End housing of a ball screw slide: holds the screw's fixed bearings and a servo folded back beside the slide, with the belt between them. Datum: underside middle of the slide's end face; x outwards, z up.

- Slide end, 72 × 47 mm: M3 threads at y ±28.5, z 4.5 and 25; 3 mm dowels at y ±30, z 15.
- Screw axis y 0, z 33: two 8 × 16 × 5 mm bearings, with a 0.1 mm shim between them and a setting shim, drawn 0.1 mm thick, under them; 140 N thrust; retainer screws 25 mm apart.
- Servo axis y −70, z 33: 40 mm flange, 30 mm pilot, two M4 screws on a 46 mm circle, held by a tapped strap, 4.76 mm thick, that slides in the belt pocket. It shifts 3 mm inwards to take the belt, 1.5 mm outwards to tension it.
- Servo cover: M3 threads, 46.4 mm square.
- Pulleys: 30 teeth, 2 mm pitch, 16 mm long.
- Belt lid, at x 40: M3 at y 30 and −93, z 57, and at y 18 and −93, z 5.
- Cover strip, 43 mm wide, at z 47: ends at x 9; M3 at x 4.5, y ±11.
- Cable bracket on top, z 62: M4 at x 8, y −30 and −42.
- 20 a year.

Bearings, motor and dowels must agree closely, so everything is cut in one 6061 aluminium block, 135 × 62 × 40 mm. At 20 a year it is milled from solid.

A 16 mm wall stands against the slide. From the belt side it takes a bearing seat 10.1 mm deep, which leaves a 5.9 mm shoulder with a 13 mm bore to take the thrust. As drawn, bearings and shims add up to 10.2 mm, so they stand 0.1 mm out and the retainer nips them. Each bearing may be up to 0.12 mm narrower, so the setting shim is picked, from 0.05 to 0.35 mm, to let them stand 0.05 to 0.1 mm out. The dowel holes are reamed in the same set-up; at y 30 a 6 mm bore through the rear lets the reamer in, at y −30 the belt pocket does. So the bearings line up with the slide.

The belt pocket behind the wall is 24 mm deep and holds both 16 mm pulleys. Two 3.6 mm holes from the top let a key reach their set screws.

From the slide's side, a 10 mm deep recess takes the motor's flange and leaves 6 mm of wall. It is 48 mm wide, so the 40 mm flange can shift. Pilot and screw holes are slots with 4.5 mm of travel.

A ledge at z 47 carries the cover strip. The bracket's two threads lie between ledge and motor recess.

CAD program (CadQuery, mm):

```python
"""Y belt case. Here x counts from the slide's far end, so the slide's end face, the brief's x 0, lies at x = 398."""

import math
import cadquery as cq

PITCH = {3: 0.5, 4: 0.7}
TAP_DRILL = {3: 2.5, 4: 3.3}
CLEAR = {3: 3.4, 4: 4.5}
COUNTERBORE = {3: 6}
SMALL_DOWEL_SLIP = 3.02  # ISO 2338
LEAD_IN = 0.4
SETTING_SHIM = 0.1  # under a pair, picked so that it stands 0.05 to 0.1 out of its seat
STRIP_CLAMP_SCREWS = 22
RETAINER_SCREWS = 25
PULLEY_HUB_LENGTH = 7  # GT2
KEY_HOLE = 3.6


class BEARING:  # 688
    d = 16
    width = 5


class WIDE:  # the slide
    half = 36
    height = 47
    end = 398
    axis = 33
    end_screws = ((28.5, 25), (28.5, 4.5))
    end_dowel = (30, 15)
    mount_dowel_xs = (105, 323)
    strip_half = 21.5
    strip_screw_xs = (4, 402.5)
    cover_screws = (46.4, 46.4)


class SERVO:  # 40 mm servo flange
    pilot = 30
    circle = 46


class BELT_CASE:
    length = 40
    height = 62
    motor = 70
    far = 99
    wall = 16
    pocket = (-20, 93, 11, 55)
    recess = (48, 41)
    recess_depth = 10
    lid_screws = ((-30, 57), (93, 57), (93, 5), (-18, 5))
    pulley = 22


class BELT_SET:  # a folded motor slides in its slots: in to take the belt, out to tension it
    slack = 3
    take_up = 1.5
    play = 0.2


class CHAIN_SEAT:
    screw_xs = (30, 42)
    screw_y = 83


Y_ORIGIN_Y = -WIDE.mount_dowel_xs[1]


def corners(width, depth, u=0, v=0):
    return [(u + i * width / 2, v + j * depth / 2) for i in (-1, 1) for j in (-1, 1)]


def pair(distance):
    return (-distance / 2, distance / 2)


def on_circle(d, angles, u=0, v=0):
    return [(u + d / 2 * math.cos(math.radians(a)), v + d / 2 * math.sin(math.radians(a))) for a in angles]


def block(x, length, u, v, radius):
    """A block along x with rounded edges, between limits in y and z."""
    return (
        cq.Workplane("YZ", origin=(x, sum(u) / 2, sum(v) / 2))
        .rect(abs(u[1] - u[0]), abs(v[1] - v[0]))
        .extrude(length)
        .edges("|X")
        .fillet(radius)
    )


def tap_blind(body, face, points, m, depth):
    return (
        body.copyWorkplane(face)
        .pushPoints(points)
        .cboreHole(TAP_DRILL[m], m, depth, depth + 3 * PITCH[m])
    )


def seat_depth(bearing):
    """For a screw's fixed pair on its setting shim."""
    return 2 * bearing.width + SETTING_SHIM


# Holds the screw's fixed bearings and the folded motor; side is the sign of the motor's y.
side = -1
s, c, bearing = WIDE, BELT_CASE, BEARING
floor, back, motor = s.end + c.wall, s.end + c.length, side * c.motor

# Workplanes that face out of the material; on the front one, local x runs toward -y
front_plane = cq.Workplane(cq.Plane(origin=(s.end, 0, 0), xDir=(0, -1, 0), normal=(-1, 0, 0)))
floor_plane = cq.Workplane("YZ", origin=(floor, 0, 0))
back_plane = cq.Workplane("YZ", origin=(back, 0, 0))
ledge_plane = cq.Workplane("XY", origin=(0, 0, s.height))
top_plane = cq.Workplane("XY", origin=(0, 0, c.height))

# The recess floor, facing into the material
recess_plane = cq.Workplane("YZ", origin=(s.end + c.recess_depth, 0, 0))

case = block(s.end, c.length, (-side * s.half, side * c.far), (0, c.height), 2)
case = case.cut(block(floor, c.length - c.wall, (side * c.pocket[0], side * c.pocket[1]), c.pocket[2:], 7))
case = case.cut(
    block(
        s.end,
        c.recess_depth,
        [motor + y for y in pair(c.recess[0])],
        [s.axis + z for z in pair(c.recess[1])],
        3.5,
    )
)
case = case.cut(
    block(s.end, c.recess_depth, pair(2 * s.strip_half + 8), (s.height, c.height + 4), 3.5)
)  # ledge for the cover strip

# Bearing seat
case = (
    case.copyWorkplane(floor_plane)
    .pushPoints([(0, s.axis)])
    .cskHole(bearing.d, bearing.d + 2 * LEAD_IN, 90, seat_depth(bearing))
)
case = case.copyWorkplane(floor_plane).pushPoints([(0, s.axis)]).hole(bearing.d - 3, c.wall)

# Slots for the folded motor, drawn out toward the screw that it drives
travel = BELT_SET.slack + BELT_SET.take_up
slot_y = motor + side * (BELT_SET.take_up - BELT_SET.slack) / 2
pilot = SERVO.pilot + BELT_SET.play
pilot_mouth = pilot + 2 * LEAD_IN
case = (
    case.copyWorkplane(recess_plane)
    .pushPoints([(slot_y, s.axis)])
    .slot2D(travel + pilot, pilot)
    .cutBlind(c.wall - c.recess_depth)
)
case = (
    case.copyWorkplane(recess_plane)
    .pushPoints([(slot_y, s.axis)])
    .slot2D(travel + pilot_mouth, pilot_mouth)
    .cutBlind(LEAD_IN, taper=45)
)
case = (
    case.copyWorkplane(floor_plane)
    .pushPoints(on_circle(SERVO.circle, (45, 225), slot_y, s.axis))
    .slot2D(travel + CLEAR[4], CLEAR[4])
    .cutBlind(-(c.wall - c.recess_depth))
)

# Dowels and screws to the slide
end_dowels = [(y, s.end_dowel[1]) for y in pair(2 * s.end_dowel[0])]
end_screws = [(k * y, z) for y, z in s.end_screws for k in (-1, 1)]
case = (
    case.copyWorkplane(front_plane)
    .pushPoints(end_dowels)
    .cskHole(SMALL_DOWEL_SLIP, SMALL_DOWEL_SLIP + 2 * LEAD_IN, 90, c.wall)
)
case = (
    case.copyWorkplane(back_plane)
    .pushPoints(end_dowels)
    .hole(COUNTERBORE[3], c.length - c.wall)
)  # lets the reamer in from the bearings' side
case = tap_blind(case, floor_plane, [(y, s.axis) for y in pair(RETAINER_SCREWS)], 3, 7)
case = (
    case.copyWorkplane(back_plane)
    .pushPoints(end_screws)
    .cboreHole(CLEAR[3], COUNTERBORE[3], c.length - c.wall, c.length)
)

# Lid, motor cover and cover strip
case = tap_blind(case, back_plane, [(side * y, z) for y, z in c.lid_screws], 3, 8)
case = tap_blind(case, front_plane, corners(*s.cover_screws, -motor, s.axis), 3, 8)
case = tap_blind(case, ledge_plane, [(s.strip_screw_xs[1], y) for y in pair(STRIP_CLAMP_SCREWS)], 3, 5.5)

# Key holes over the pulleys' hubs
case = (
    case.copyWorkplane(top_plane)
    .pushPoints([(s.end + c.pulley + PULLEY_HUB_LENGTH / 2, y) for y in (0, motor)])
    .hole(KEY_HOLE, c.height - c.pocket[3])
)

# Chain seat
case = tap_blind(case, top_plane, [(CHAIN_SEAT.screw_y - Y_ORIGIN_Y, -x) for x in CHAIN_SEAT.screw_xs], 4, 10)

result = case
```
